On this garden cart the handle turns an upright steel tube, 28 mm outside. Your part sticks out from that tube and pushes the steering link sideways. Take the tube's axis as datum. The link's pivot is an M8 bolt 74 mm behind it, with a 5 mm long bush standing on your top face.

The tube and your part swing 40 degrees each way together and must never slip. If a wheel is jammed and someone heaves on the handle, the bolt pushes back sideways with 2.7 kN. Below your top face there is 22 mm of free height before the next piece. It is outdoors all year. We need 30,000 a year.

The load lies in the plane of the swing, so a flat plate on edge to it is stiff enough: 4 mm S355, pierced and blanked in one stroke.

It tapers with the bending moment, from 26 mm wide at the bolt to about 42 mm at the tube. Just behind the tube it is about 39 mm wide and sees 2,700 N × 60 mm / 997 mm³ = 163 MPa, of 355.

The 28.25 mm hole slips over the tube and a weld round it carries the torque, so nothing can slip. About 8 mm of plate remains ahead of the hole, which makes the eye a closed ring. The bolt hole is 9 mm, with at least 7.5 mm of metal round it. The blank is tumbled before welding and powder coated with the tube.

The part in CadQuery (millimetres):

```python
"""Steering lever."""

import cadquery as cq

LINK_T = 4
M8_HOLE = 9
SLEEVE_HOLE = 28.25
ARM_END = 12
LEVER_L = 74
LEVER_EYE = 22

LEVER_OUTLINE = [
    (-LEVER_L - ARM_END, ARM_END),
    (LEVER_EYE, LEVER_EYE + 1),
    (LEVER_EYE, -LEVER_EYE - 1),
    (-LEVER_L - ARM_END, -ARM_END),
]
LEVER_HOLES = [(0, 0, SLEEVE_HOLE), (-LEVER_L, 0, M8_HOLE)]

plate = cq.Workplane("XY").polyline(LEVER_OUTLINE).close().extrude(LINK_T)
plate = plate.edges("|Z").edges("<X").fillet(ARM_END - 1)
plate = plate.edges("|Z").edges(">X").fillet(LEVER_EYE - 2)

for x, y, d in LEVER_HOLES:
    plate = plate.cut(cq.Workplane("XY").center(x, y).circle(d / 2).extrude(LINK_T))

result = plate
```
